Each door of an exhausted gas cabinet closes against a raised steel lip, and the joint between them has to be sealed.

- The lip is the edge of a 2.5 mm sheet. Its middle line is a rectangle of 490 x 1022.5 mm.
- With the door latched, the lip's edge stands 7.5 mm from the flat inner face of the door.
- The cabinet is kept at least 30 Pa under the room. Air should come in by the door's slots, not round its edge.
- The door is hinged along one long side and latched at the other. Pressing it shut by hand should take no more than about 40 N.
- Free width on the door's face: 9 mm outside the lip's middle line, 16 mm inside it.
- The doors' position may be off by a few millimetres after hanging.
- Room air, 5 to 40 C.
- Two doors in each cabinet, 400 seals a year.

30 Pa is a very small pressure, so the seal only has to touch everywhere; the closing force is the harder limit. That calls for soft foam, here self-adhesive EPDM.

It is 10 mm thick and squeezed to 7.5 mm, a quarter of its thickness. At that squeeze such foam pushes back with about 10 kPa. The lip touches it over 3,025 x 2.5 mm, which makes 76 N. The latch is opposite the hinge and feels about half, 38 N.

The band is 15 mm wide and centred on the lip, which leaves 6.25 mm on each side for a door that hangs a little off. It stays within the free width on the door.

The frame has an opening of 475 x 1007.5 mm and measures 505 x 1037.5 mm outside. It is cut from sheet as one loop, so there are no joints at the corners to open up and leak.

The part in FreeCAD (millimetres):

```python
"""Door seal."""

import FreeCAD as App
import Part
from FreeCAD import Vector

WIDTH = 1100
CABINET_H = 1080
SHEET = 2.5  # thickness and inside bend radius of boxes and doors
RIM = 30
SEAL_W, SEAL_T = 15, 10  # soft EPDM foam, 10 kPa when squeezed by a quarter: a door latches with 40 N
MULLION_W = 65
FRAME_CORNERS = (3, 2)  # radii outside and in the opening
w = WIDTH / 2 - RIM - MULLION_W / 2 + SHEET - SEAL_W
h = CABINET_H - 2 * RIM + SHEET - SEAL_W
band = SEAL_W
t = SEAL_T


def rounded_box(width, height, radius):
    box = Part.makeBox(width, height, t, Vector(-width / 2, -height / 2, 0))
    corners = [e for e in box.Edges if abs(e.CenterOfMass.z - t / 2) < 1e-6]
    return box.makeFillet(radius, corners)


frame = rounded_box(w + 2 * band, h + 2 * band, FRAME_CORNERS[0])
frame = frame.cut(rounded_box(w, h, FRAME_CORNERS[1]))

result = frame
Part.show(result)
```
